Each wheel of a single-seat flying car hangs on a spring strut. This part holds the strut's upper eye to the frame.

- The frame offers the upright face of a steel box tube, 30 high. The pin's axis runs along the tube, level with its middle and 24 out from that face.
- The eye is 31.5 wide over its hub and 24 in diameter. It turns on a shoulder screw 10 in diameter, with a shoulder 40 long and a nut beyond it.
- The strut points down and outward, 39 degrees from upright when the wheel hangs and 53 at full bump. Its neck is 16 thick for the first 22 from the pin, then widens to 34.
- The spring pushes with 4.4 kN at full bump.
- Road spray reaches it.
- 20 a year.

The pin needs support on both sides of the eye, so I take a short channel, 40 x 40 with 4 mm walls, in S355 that welds to the steel rail. Its inside width of 32 leaves the 31.5 eye 0.5 of play, and its outside width equals the shoulder's 40.

The channel is sawn 30 long, the height of the tube, so its back ends level with the rail's top and underside. The tube's edges are rounded by 3, so the back bears on the flat of 24 between them, and the welds above and below fill the grooves. One 10 mm hole passes through both flanges, 24 from the back. That leaves 20 from the pin to the channel's web, and the eye needs 12.

The flanges end 16 beyond the pin. Their corners are then 21.9 from its axis, just within the strut's slim neck of 22, so the strut swings without touching.

Bearing pressure is 4,400 / (2 x 10 x 4) = 55 MPa, which S355 takes easily.

Bare S355 would rust in the spray, so the bracket is welded all round, which shuts the gap behind it, and painted with the frame. The pin's hole is masked, as paint would close its fit, and greased against rust when the screw goes in.

The model, in FreeCAD:

```python
"""Strut bracket. Its back lies on y = 0 and it opens toward +y; z = 0 is level with the tube's underside, so the pin is at z = 15."""

import FreeCAD as App
import Part
from FreeCAD import Vector

TUBE = 30
INNER_Y = 185
CHANNEL = 40
CHANNEL_WALL = 4
PIVOT_Y = 224
PIN_D = 10
X = Vector(1, 0, 0)

END = TUBE / 2
PIVOT_OUT = PIVOT_Y - INNER_Y - END  # from a channel's back to its pivot holes
length = TUBE
holes = [END]

part = Part.makeBox(CHANNEL, CHANNEL, length, Vector(-CHANNEL / 2, 0, 0))
part = part.cut(
    Part.makeBox(
        CHANNEL - 2 * CHANNEL_WALL,
        CHANNEL,
        length,
        Vector(-CHANNEL / 2 + CHANNEL_WALL, CHANNEL_WALL, 0),
    )
)
for z in holes:
    part = part.cut(Part.makeCylinder(PIN_D / 2, 2 * CHANNEL, Vector(-CHANNEL, PIVOT_OUT, z), X))

result = part
Part.show(result)
```
